We need the underside cover for the battery bay of a small toy drone. The owner opens it with a screwdriver to change the cell, and no fastener may come away from it. Heights count from the floor the drone's feet stand on, x from the middle toward the nose.

The frame's edge is stepped: z 3.3 from the tail to x 6, then z 6.6 to the nose. The body is about 42.6 x 25.6 mm there, widening to 31.6 from x 13. The tail wall, 1 mm thick, has two windows 3.4 wide at y ±6, from z 4.55 to 5.85. Bosses with 1.1 mm pilot holes for 1.4 mm screws end at z 6.6, at (17.2, ±13.2). The cell, 35 x 20.5 mm and 9.5 g, rests on the cover at z 2.2. The cover must keep off the floor and hold the cell in a 1 m fall. Yearly need: 100,000.

The frame offers windows at the tail and bosses at the nose, so the cover hooks in at one end and needs only two screws. It is moulded in ABS, with 1 mm walls and a 1.1 mm floor whose underside stays 1.1 mm off the ground. The rim follows the frame's step with a 0.1 mm gap.

Each hook is 3 mm wide and 1 mm thick and reaches about 0.6 mm into the tail wall. The cover goes up slightly forward and slides back; one slide in the mould forms the hooks' undersides.

For the captive screws I put a 0.9 mm web in each well, with a 1.2 mm hole. A 1.4 mm screw with a 1.1 mm waist is threaded through once. Undone, its 3.2 mm of thread sits in the 3.4 mm of room above the web and can't drop through. The heads lie sunk in the floor.

The part in CadQuery (millimetres):

```python
"""Battery cover."""

import math
import cadquery as cq

WALL, DRAFT, SEAM = 1, 1, 0.1
CAPTIVE_HOLE_D = 1.2
CAPTIVE_Z = 2.3
CLEAR_D = 1.6
HEAD_ROOM_D = 3.1
PART_Z = 16  # where frame and shell meet
BODY_L, BODY_R = 43, 3
BODY_W = 26
EAR_X, EAR_W, EAR_R = 13, 32, 2
FLOOR_Z, LOW_SEAM_Z, HIGH_SEAM_Z, STEP_X, STEP_LEAN = 1.1, 3.3, 6.6, 6, 0.3
BAY_WALL = 0.9
FLOOR_T = 1.1
BAY_Z = FLOOR_Z + FLOOR_T
COVER_SCREWS = [(17.2, 13.2), (17.2, -13.2)]
HOOK_Y, HOOK_W, HOOK_Z, HOOK_REACH = 6, 3, 4.6, 0.7


def lean(height):
    """What a drafted wall moves over that height."""
    return height * math.tan(math.radians(DRAFT))


def bay_plan(z, inset):
    """Outline of the body with its wider nose."""
    x, y, r = BODY_L / 2 - inset, BODY_W / 2 - inset, BODY_R - inset
    ear_x, ear_y, ear_r = EAR_X + inset, EAR_W / 2 - inset, EAR_R - inset
    return (
        cq.Workplane("XY", origin=(0, 0, z))
        .moveTo(-x + r, -y)
        .lineTo(ear_x, -y)
        .lineTo(ear_x, -ear_y + ear_r)
        .tangentArcPoint((ear_x + ear_r, -ear_y), relative=False)
        .lineTo(x - ear_r, -ear_y)
        .tangentArcPoint((x, -ear_y + ear_r), relative=False)
        .lineTo(x, ear_y - ear_r)
        .tangentArcPoint((x - ear_r, ear_y), relative=False)
        .lineTo(ear_x + ear_r, ear_y)
        .tangentArcPoint((ear_x, ear_y - ear_r), relative=False)
        .lineTo(ear_x, y)
        .lineTo(-x + r, y)
        .tangentArcPoint((-x, y - r), relative=False)
        .lineTo(-x, -y + r)
        .tangentArcPoint((-x + r, -y), relative=False)
        .close()
        .val()
    )


def bay_block(z, inset):
    """Drafted block from z up to the high seam, where it has that inset."""
    low = bay_plan(z, inset + lean(HIGH_SEAM_Z - z))
    high = bay_plan(HIGH_SEAM_Z, inset)
    return cq.Workplane(obj=cq.Solid.makeLoft([low, high], True))


def seam_step(gap):
    """Side view of all that lies under the stepped seam of the battery cover."""
    return cq.Workplane("XZ").polyline([
        (-BODY_L, 0), (BODY_L, 0), (BODY_L, HIGH_SEAM_Z - gap), (STEP_X + STEP_LEAN + gap, HIGH_SEAM_Z - gap),
        (STEP_X + gap, LOW_SEAM_Z - gap), (-BODY_L, LOW_SEAM_Z - gap),
    ]).close()


inset, inner_x = lean(PART_Z - HIGH_SEAM_Z), -BODY_L / 2 + lean(PART_Z - LOW_SEAM_Z) + WALL + SEAM
head, thread, web = HEAD_ROOM_D / 2, CLEAR_D / 2 + 0.1, CAPTIVE_Z + BAY_WALL
well = (
    cq.Workplane("XZ")
    .polyline([
        (0, BAY_Z), (head + WALL, BAY_Z), (head + WALL - 0.05, web - 0.3), (thread + WALL + 0.05, web + 0.3),
        (thread + WALL, HIGH_SEAM_Z), (0, HIGH_SEAM_Z),
    ])
    .close()
    .revolve(360, (0, 0, 0), (0, 1, 0))
)
bore = (
    cq.Workplane("XZ")
    .polyline([
        (0, FLOOR_Z), (head + 0.03, FLOOR_Z), (head, CAPTIVE_Z), (CAPTIVE_HOLE_D / 2, CAPTIVE_Z), (CAPTIVE_HOLE_D / 2, web),
        (thread - 0.05, web), (thread, HIGH_SEAM_Z), (0, HIGH_SEAM_Z),
    ])
    .close()
    .revolve(360, (0, 0, 0), (0, 1, 0))
)
cover = (
    bay_block(FLOOR_Z, inset)
    .faces("<Z").edges().fillet(0.7)
    .cut(bay_block(BAY_Z, inset + WALL))
    .intersect(seam_step(SEAM).extrude(EAR_W, both=True))
)
# screw wells: a web that only the screw's waist passes, and above it room for the thread once undone
for x, y in COVER_SCREWS:
    cover = cover.union(well.translate((x, y, 0))).cut(bore.translate((x, y, 0)))
# hooks that slide into the frame's tail
hook = (
    cq.Workplane("XZ")
    .polyline([
        (inner_x - 0.3, BAY_Z), (inner_x + BAY_WALL + 0.05, BAY_Z), (inner_x + BAY_WALL, HOOK_Z + WALL), (inner_x - HOOK_REACH, HOOK_Z + WALL),
        (inner_x - HOOK_REACH, HOOK_Z + 0.2), (inner_x - HOOK_REACH + 0.3, HOOK_Z), (inner_x, HOOK_Z), (inner_x, LOW_SEAM_Z - SEAM),
        (inner_x - 0.3, LOW_SEAM_Z - SEAM),
    ])
    .close()
    .extrude(HOOK_W / 2, both=True)
)
for y in (-HOOK_Y, HOOK_Y):
    cover = cover.union(hook.translate((0, y, 0)))

result = cover
```
